The main breaker sits behind the front fascia, and its lever reaches out through a cut-out 40 mm wide and 50 mm high. It clips to a short top-hat rail, and this part carries the rail.

Work from the cut-out's centre and the fascia's front face. The fascia is 2 mm sheet, and no fastener may show on it. The breaker is 68 mm deep from the rail's face and must stand 16 mm proud of the fascia. The rail is horizontal, 84 mm long, 35 mm high and 7.5 mm deep. The breaker with its end clamps takes up the middle 52 mm. Its wires enter from above and below, 42.5 mm from the centre. They are tied to a stick-on mount, 20 x 20 mm, on the back of this part.

To the left, room ends 75 mm from the centre. The bay is dry, and the only load is a finger on the lever. The breaker is wired on the bench before it goes in. We build 40 machines a year.

The rail's back has to lie 68 + 7.5 - 16 = 59.5 mm behind the fascia's front. A hat-shaped strip reaches that depth and holds the rail at both ends, with four bends in one piece. Laser-cut, folded 2 mm galvanised sheet needs no paint in a dry bay.

The hat is 56.5 mm deep. The fascia's 2 mm and the 1 mm flanges of the weld studs make up the rest. Studs on the fascia's back leave nothing to see in front; the bracket's feet have holes for them 126 mm apart and end 73 mm from the centre, inside the 75 mm allowed.

Inside, the hat is 94 mm wide, which leaves 5 mm at each end of the rail and keeps it off the bends. The strip is only 36 mm high, about the height of the rail, so the wires reach the breaker's terminals above and below it.

Two holes 70 mm apart take clinched M4 nuts. They lie outside the breaker and its clamps, so the rail can be screwed on with the breaker already in place. The back between them is flat for the tie mount.

The part in build123d (millimetres):

```python
"""Breaker bracket, about the cut-out's centre: x runs to the right, y up and z out of the fascia.

Its feet seat on z = 0, which lies 3 behind the fascia's front face.
"""

from build123d import *

UP = (0, 0, 1)
DOWN = (0, 0, -1)
RIGHT = (1, 0, 0)
BACK = (0, 1, 0)
CUT = Mode.SUBTRACT
CLEAR = {3: 3.4, 4: 4.5, 5: 5.5, 6: 6.6, 8: 9, 12: 13.5}  # clearance holes
SKIN = 2
STUD_FLANGE = 1
BREAKER_PROUD = 16
BREAKER_D = 68
CLINCH = {4: (5.4, 7.9, 2), 6: (8.7, 11, 4)}  # self-clinching nuts: hole, body and height
DIN_H = 7.5


def span(size, middle=0):
    return middle - size / 2, middle + size / 2


def at(point, way=UP):
    """A place whose z axis points along way."""
    return Plane(point, x_dir=UP if way[0] and way[1] else BACK if way[0] else RIGHT, z_dir=way).location


def rods(d, length, points, way=UP, mode=Mode.ADD):
    with Locations(*[at(p, way) for p in points]):
        Cylinder(d / 2, length, align=(Align.CENTER, Align.CENTER, Align.MIN), mode=mode)


def drill(d, depth, points, way=DOWN):
    rods(d, depth, points, way, CUT)


def clinch_holes(m, depth, points, way=DOWN):
    drill(CLINCH[m][0], depth, points, way)


def prism(sketch, z, mode=Mode.ADD, plane=Plane.XY):
    """A sketch drawn out between two heights over a plane."""
    add([Solid.extrude(plane.offset(z[0]) * face, plane.z_dir * (z[1] - z[0])) for face in sketch.faces()], mode=mode)


def outline(*points):
    return Face(Wire.make_polygon(points))


def folded(t, *path):
    """Section of a sheet with square bends of inside radius t; the metal lies left of the path."""
    points = [Vector(*p) for p in path]
    ways = [(b - a).normalized() for a, b in zip(points, points[1:])]
    lefts = [Vector(), *(Vector(-w.Y, w.X) * t for w in ways), Vector()]
    others = [p + a + b for p, a, b in zip(points, lefts, lefts[1:])]
    face = outline(*points, *others[::-1])
    for k in range(1, len(points) - 1):
        outer, inner = (points[k], others[k]) if ways[k - 1].cross(ways[k]).Z > 0 else (others[k], points[k])
        for corner, r in ((inner, t), (outer, 2 * t)):
            face = face.fillet_2d(r, [face.vertices().sort_by_distance(corner)[0]])
    return face


BREAKER_STUDS, BREAKER_RAIL_L, BREAKER_RAIL_HOLES = 126, 84, 70

depth, half = BREAKER_D - BREAKER_PROUD + DIN_H - SKIN - STUD_FLANGE, BREAKER_RAIL_L / 2 + 5
with BuildPart() as bracket:
    prism(folded(SKIN, (half + 26, 0), (half, 0), (half, -depth), (-half, -depth), (-half, 0), (-half - 26, 0)), span(36), plane=Plane.XZ)
    drill(CLEAR[4], SKIN, [(x, 0, 0) for x in span(BREAKER_STUDS)])
    clinch_holes(4, SKIN, [(x, 0, -depth) for x in span(BREAKER_RAIL_HOLES)])

result = bracket.part
```
